The landing skids of a drone are round tubes, 22 mm outside and 20.4 mm inside, turned up by 25° at both ends. The last 33 mm before each open end are straight. Something must close these ends so that mud and water stay out and the rim doesn't catch in grass or scratch a docking pad. It gets knocks but carries no steady load, must stay in place for the life of the skid, and is needed 800 times a year.

A plug with a rounded nose does the whole job. I print it in PA12: the nylon is tough enough for knocks, and a part this small at 800 a year doesn't need a mould.

The nose is 22 mm across, flush with the tube, and 8 mm long. Its edge has a 7 mm radius, so that grass slides off. Behind it a tenon of 20.2 mm goes 10 mm into the tube, with 0.1 mm a side for glue and a 0.6 mm chamfer to start it. Ten millimetres fit well within the straight end.

The plug is hollow from behind with a 15 mm bore. That saves material and leaves 2.6 mm of wall in the tenon and 4 mm at the tip, where the knocks arrive.

CAD program (CadQuery, mm):

```python
"""Skid cap."""

import cadquery as cq

BOND = 0.1  # glue line, a side
SKID_D = 22
SKID_WALL = 0.8
SKID_CAP_H, SKID_CAP_EDGE, SKID_CAP_TENON = 8, 7, 10

cap = (
    cq.Workplane("XY")
    .circle(SKID_D / 2)
    .extrude(SKID_CAP_H)
    .edges(">Z")
    .fillet(SKID_CAP_EDGE)
    .faces("<Z")
    .workplane()
    .circle(SKID_D / 2 - SKID_WALL - BOND)
    .extrude(SKID_CAP_TENON)
    .edges("<Z")
    .chamfer(0.6)
    .faces("<Z")
    .workplane()
    .hole(SKID_D - 2 * 3.5, SKID_CAP_TENON + SKID_CAP_H / 2)
)

result = cap
```
